Inside a robot's wrist, a long drive shaft passes its turning to a parallel pinion shaft. Design the gear on the drive shaft.
- Ratio 1 to 1, fixed centre distance 55.5 mm. The mating gear is cut thinner to give the play.
- Shaft 15 mm, with a key 5 × 5 × 12 sunk 3 mm deep.
- 15 mm of shaft is free, between a bronze thrust washer and an end washer of 25 mm held by an M6 screw.
- Torque 26 N m at peak, 9 N m steady, both ways, at up to about 1,800 rpm. It runs in gear oil.
- 1,500 a year.

Equal gears at 55.5 mm have a pitch diameter of 55.5 mm. Module 1.5 with 37 teeth gives exactly that, with no profile shift.

The teeth use the whole 15 mm of free shaft, so the gear is a plain disc without a hub. At peak they carry 26/0.02775 = 940 N. With a combined form factor of about 4, the roots see 940/(15 × 1.5) × 4 = 170 MPa, which is modest for case-hardened 16MnCr5.

The key works harder: 26/0.0075 = 3.5 kN on its straight 7 mm, standing 2 mm out of the shaft, is 250 MPa. That is acceptable as a peak.

The blank is turned from bar, broached and hobbed, then case-hardened. The bore is ground last, to take out the distortion of hardening. Both ends of bore and teeth are chamfered.

CAD program (CadQuery, mm):

```python
"""Driving spur 6."""

import math
import cadquery as cq


def polar(radius, angle):
    return radius * math.cos(math.radians(angle)), radius * math.sin(math.radians(angle))


BACKLASH = 0.01
SMALL_KEY = (5, 5, 12, 3)
SPUR = (1.5, 37, 0, 15)  # module, count, z0, z1


def flank(module, count, shift=0, backlash=BACKLASH):
    """Radius and half the tooth's angle, from root to tip."""
    pitch, pressure = module * count / 2, math.radians(20)
    base, root, tip = pitch * math.cos(pressure), pitch + module * (shift - 1.25), pitch + module * (shift + 1)

    def unrolled(r):
        a = math.acos(min(base / r, 1))
        return math.tan(a) - a

    half = (module * (math.pi / 2 + 2 * shift * math.tan(pressure)) - backlash) / (2 * pitch) + unrolled(pitch)
    return [(r, math.degrees(half - unrolled(r))) for r in (root, base, (base + tip) / 2, tip)]


def toothed(points, count):
    """A wheel's outline, with a tooth on +x."""
    root, angle = points[0]
    outline = cq.Workplane("XY").moveTo(*polar(root, -angle))
    for k in range(count):
        rising, falling = ([polar(r, 360 * k / count + way * a) for r, a in points] for way in (-1, 1))
        if k > 0:
            outline = outline.lineTo(*rising[0])
        outline = (
            outline.lineTo(*rising[1])
            .threePointArc(rising[2], rising[3])
            .lineTo(*falling[3])
            .threePointArc(falling[2], falling[1])
            .lineTo(*falling[0])
        )
    return outline.close()


def keyway_top(key, bore):
    return bore / 2 + key[1] - key[3] + 0.3


bore = 15
module, count, z0, z1 = SPUR
key = SMALL_KEY
tip = module * (count + 2)
width = z1 - z0

# one bore right through, led in at both ends
blank = (
    cq.Workplane("XY")
    .circle(tip / 2)
    .circle(bore / 2)
    .extrude(width)
    .edges("%CIRCLE")
    .chamfer(0.5)
)

teeth = toothed(flank(module, count), count).extrude(width)
keyway = cq.Workplane("XY").box(keyway_top(key, bore), key[0], width, centered=(False, True, False))

wheel = blank.intersect(teeth).cut(keyway)

result = wheel
```
